A small delivery robot hangs each driven wheel on swinging links. This part holds the links' fixed pivot on the chassis plate. 8,000 are needed a year.

Datum: the plate's face, the pivot axis seen from above, and the middle between the links.

- The pivot axis lies 16 mm off the plate, parallel to it.
- Two flanged bushes carry an 8 mm pin: 12 mm outside, 10 mm of sleeve, flanges 2 mm thick. They go in from both ends.
- The links' inner faces are 48.6 mm apart.
- Two 8 mm fitted screws pass through the plate at ±13 mm from the middle, 20 mm from the axis toward the wheel. They locate the part.
- The wheel's carrier comes within 46 mm of the axis on that side.
- Load on the pin: 600 N along the plate, toward or away from the wheel.
- Dust and damp from the floor.

At 8,000 a year it pays to have the shape in the bar. Seen along the pivot, foot and lug form one constant section, so the part is sawn from an extruded 6061-T6 profile, and only the holes are machined.

The length of 44 mm leaves room for two 2 mm bush flanges and 0.3 mm of play at each link. A lug of 12 mm radius keeps 6 mm of metal round the 12 mm bush bore, whose ends are chamfered to lead the bushes in.

The foot is 9 mm thick and reaches 28 mm toward the wheel, well short of the carrier. The 600 N acts 16 mm above the plate and makes 9.6 N m. Between the two screw holes (44 - 16) x 9² / 6 = 378 mm³ are left, so that is 25 MPa, little for this alloy. Both screw holes are sized for the fitted shanks, so the screws set position and angle.

The model, in OpenSCAD:

```openscad
// Pivot seat.

$fn = 96;

CARRIER_W = 44;
SEAT_RISE = 16;
SEAT_FOOT = [28, 9];
SEAT_BOLT_AT = [13, 20];
LUG_R = 12;
FIT_D = 8;
BUSH_D = 12;
FILLET_R = 1;
BUSH_CHAMFER = 0.5;
eps = 0.01;

module pivot_seat_section() {
    // foot
    offset(r = FILLET_R)
        translate([-LUG_R + FILLET_R, FILLET_R])
            square([LUG_R + SEAT_FOOT[0] - 2 * FILLET_R, SEAT_FOOT[1] - 2 * FILLET_R]);

    // lug
    translate([-LUG_R, FILLET_R])
        square([2 * LUG_R, SEAT_RISE - FILLET_R]);
    translate([0, SEAT_RISE])
        circle(LUG_R);

    // inner fillet between lug and foot
    difference() {
        translate([LUG_R - FILLET_R, SEAT_FOOT[1] - FILLET_R])
            square(2 * FILLET_R);
        translate([LUG_R + FILLET_R, SEAT_FOOT[1] + FILLET_R])
            circle(FILLET_R);
    }
}

// Bore along z, centred, with a chamfer at both mouths
module bush_bore() {
    r = BUSH_D / 2;
    h = CARRIER_W / 2;
    c = BUSH_CHAMFER;
    rotate_extrude()
        polygon([
            [0, -h - eps],
            [r + c + eps, -h - eps],
            [r, -h + c],
            [r, h - c],
            [r + c + eps, h + eps],
            [0, h + eps]
        ]);
}

module pivot_seat() {
    difference() {
        rotate([90, 0, 90])
            linear_extrude(height = CARRIER_W, center = true)
                pivot_seat_section();

        translate([0, 0, SEAT_RISE])
            rotate([0, 90, 0])
                bush_bore();

        for (k = [-1, 1])
            translate([k * SEAT_BOLT_AT[0], SEAT_BOLT_AT[1], -eps])
                cylinder(d = FIT_D, h = SEAT_FOOT[1] + 2 * eps);
    }
}

pivot_seat();
```
